We need a cover for the screw ring at each small coupling of a robot arm. It keeps splashes and dust out and hides the heads from hands.

The screws sit in a groove 8.5 mm wide between two round links of 76 mm diameter. At one coupling in four, the one to the tool, one of the links is only 75 mm. At three in four, this one included, the groove's other side is a loose PTFE ring, 0.8 mm thick and 76 mm across, with a running gap of 0.2 mm between it and the housing that turns behind it. The groove's floor is 70 mm across, with eight flats 34.7 mm from the axis. In the middle of each flat lies an M3 hexagon head, 5.5 mm across flats and 2 mm high. Midway between two flats, a guide pin's slot 3.1 mm wide cuts through the floor, from one side of the groove 4.5 mm in. Datum is the coupling's axis and one side of the groove.

The cover goes on after the screws are tight, over one of the links, and comes off again for service without tools. It should not stand out beyond the links by more than 1 mm. There is no load but handling. We use 20,000 a year.

A closed ring has no joint to leak, but must pass over a 76 mm link, so it has to stretch. I mould it in NBR with a bore of 68.8 mm: going on, it stretches by about 10%, and in place it still grips the 70 mm floor. The bore is also 0.3 mm per side under the flats, but its edges don't press there: the round floor between the flats holds the band off, and leaves a gap of up to 0.3 mm in the middle of each flat. The edge also bridges the guide pin's slot.

The outside is moulded to 75 mm and the width to 8.5 mm, which fills the groove. Seated on the 70 mm floor, the band is pushed out to about 76.1 mm, almost level with the 76 mm links and nearly 0.6 mm proud of the 75 mm link. Moulded to 76 mm like most of the links, it would stand out by nearly 1.1 mm there, just over the limit. Inside runs a channel 6.5 mm wide and 73 mm across. The corners of the screw heads reach a radius of about 36.85 mm, which is 0.35 mm more than the channel's as moulded; the floor lifts the skin by nearly 0.6 mm, and only this lift clears them, by about 0.2 mm. What remains is a U section with a 1 mm skin and two 1 mm sides: thin enough to stretch by hand, with two edges beside the screws. Alone, these edges don't seal at the flats and the slot, and the stretch narrows the band to about 8.4 mm, so its sides don't press on the groove's walls either. So each side has a round bead 0.3 mm high, at 72 mm diameter: the walls are unbroken all round, and push each bead back by about a quarter of a millimetre. Where one wall is the loose ring, the beads push it across its 0.2 mm gap onto the housing, and each is pushed back by only about 0.15 mm. The ring then rubs as the joint turns, so a band from a trial mould must first be tried there for drag and leaks.

The beads also bow the skin. They sit 1 mm inside its middle, so 0.15 mm tips the sides by 0.15 rad, and the 6.5 mm of skin between them bows out by 6.5 x 0.15 / 4, about 0.25 mm. Beside the 75 mm link that makes about 0.85 mm in all, within the limit. Between two fixed walls the bow is about 0.4 mm, but there both links are 76 mm, and the band stands out by half a millimetre.

The part in FreeCAD (millimetres):

```python
"""Small band."""

import FreeCAD as App
import Part
from FreeCAD import Vector


class SMALL_COUPLING:
    """The named sizes of the coupling."""
    r, band, flat = 38, 8.5, 34.7

BAND_WALL = 1
BAND_GRIP = 0.3  # a band's bore, under the flats of its collar
BAND_UNDER = 0.5  # its outside, under the links: its seat and its beads push it out

class BAND_BEAD:
    """Round each side, to seal on the groove's walls."""
    at, r, high = 36, 0.5, 0.3


c = SMALL_COUPLING

ring = Part.makeCylinder(c.r - BAND_UNDER, c.band)
ring = ring.cut(Part.makeCylinder(c.flat - BAND_GRIP, c.band))
ring = ring.cut(Part.makeCylinder(c.r - BAND_UNDER - BAND_WALL, c.band - 2 * BAND_WALL, Vector(0, 0, BAND_WALL)))  # room for the screw heads
sunk = BAND_BEAD.r - BAND_BEAD.high
beads = [Part.makeTorus(BAND_BEAD.at, BAND_BEAD.r, Vector(0, 0, z)) for z in (sunk, c.band - sunk)]
ring = ring.multiFuse(beads).removeSplitter()

result = ring
Part.show(result)
```
